- The handle of a switch must click into Off, On and Test. This part is pressed up into notches in a steel cam on the handle's spindle.
- Distances run down from the spindle's axis. The cam is 5 mm thick with a 15 mm rim radius. Its notches are 108° vees whose flanks meet at 10.6 mm.
- The part slides up and down between side walls 31.5 mm apart. Rails leave it 3.4 mm front to back. The rear rails lie 13.3 to 15.6 mm either side of the middle, the front ones 6 to 7.4 mm.
- Coil spring: 6 mm outside, 4 mm bore, 28.5 free, 6.3 N/mm. Its lower end rests on a fixed boss at 41.5 mm. It must push with 41 N in a notch, and gives about 65 N on the rim.
- The part itself may not touch the boss at full lift.
- Greased, indoors, 8,000 operations; 20,000 parts a year.

Everything this part does lies in one flat outline, so it is pressed from steel powder with straight walls, sintered, and hardened to 50 HRC because its nose rubs on a steel cam. It is 3 mm thick, with 0.2 mm of play at each rail.

The nose has a 2 mm radius and rests on both flanks of the vee, so it centres the cam. Its own centre then sits at 10.6 + 2/cos 36° = 13.1 mm. The shoulders start at 16.5 mm, 1.5 clear of the rim.

The body is 31 mm wide, which guides it on the side walls and covers both pairs of rails. It ends at 37 mm: a lift of 3.9 brings it to 40.9, just short of the boss.

The spring sits in a 6.4 mm slot whose floor is at 19.5 mm. That leaves it 22 mm long, and (28.5 − 22) × 6.3 = 41 N. A 2.4 mm wide peg inside the coils keeps it from bowing out of the plate.

CAD program (FreeCAD, mm):

```python
"""Detent plunger.

Y runs down from the spindle's axis, so the nose is drawn at the bottom; Z runs forward from the switch's mounting plane.
"""

import FreeCAD as App
import Part
from FreeCAD import Vector
from math import cos, radians

PLAY = 0.2
ROUND = 0.6
ANCHOR = 45.5
ANCHOR_BOSS = 8
DETENT_ROOT = 10.6
DETENT_SLOPE = 36
SLIDE_BACK = 68.3
SLIDE = 3
SLIDE_HALF = 15.5
SLIDE_FOOT = 16.5
SLIDE_SEAT = 19.5
NOSE_D = 4
PLUNGER_TOP = 37
SPRING_ROOM = ANCHOR - ANCHOR_BOSS / 2 - SLIDE_SEAT
DETENT_SPRING = dict(wire=1, outer=6, active_coils=13, free_length=28.5, fitted_length=SPRING_ROOM)


def about_y(points):
    return [*points, *[(-x, y) for x, y in reversed(points)]]


def cam_follower(nose, top):
    """A plate with a round nose, and a slot and peg for its spring."""
    slot, peg = DETENT_SPRING["outer"] / 2 + PLAY, 1.2
    outline = about_y([(NOSE_D / 2, nose), (NOSE_D - 1, SLIDE_FOOT), (SLIDE_HALF, SLIDE_FOOT), (SLIDE_HALF, top), (slot, top),
                       (slot, SLIDE_SEAT), (peg, SLIDE_SEAT), (peg, top - 2)])
    points = [Vector(x, y, SLIDE_BACK) for x, y in outline]
    tip = Part.Arc(points[-1], Vector(0, nose - NOSE_D / 2, SLIDE_BACK), points[0]).toShape()
    wire = Part.Wire(Part.makePolygon(points).Edges + [tip])
    plate = Part.Face(wire).extrude(Vector(0, 0, SLIDE))
    # the edges along Z at every corner beyond the nose
    corners = [e for e in plate.Edges if e.BoundBox.ZLength > SLIDE / 2 and e.CenterOfMass.y > nose + 0.1]
    return plate.makeFillet(ROUND, corners)


plunger = cam_follower(DETENT_ROOT + NOSE_D / 2 / cos(radians(DETENT_SLOPE)), PLUNGER_TOP)

result = plunger
Part.show(result)
```
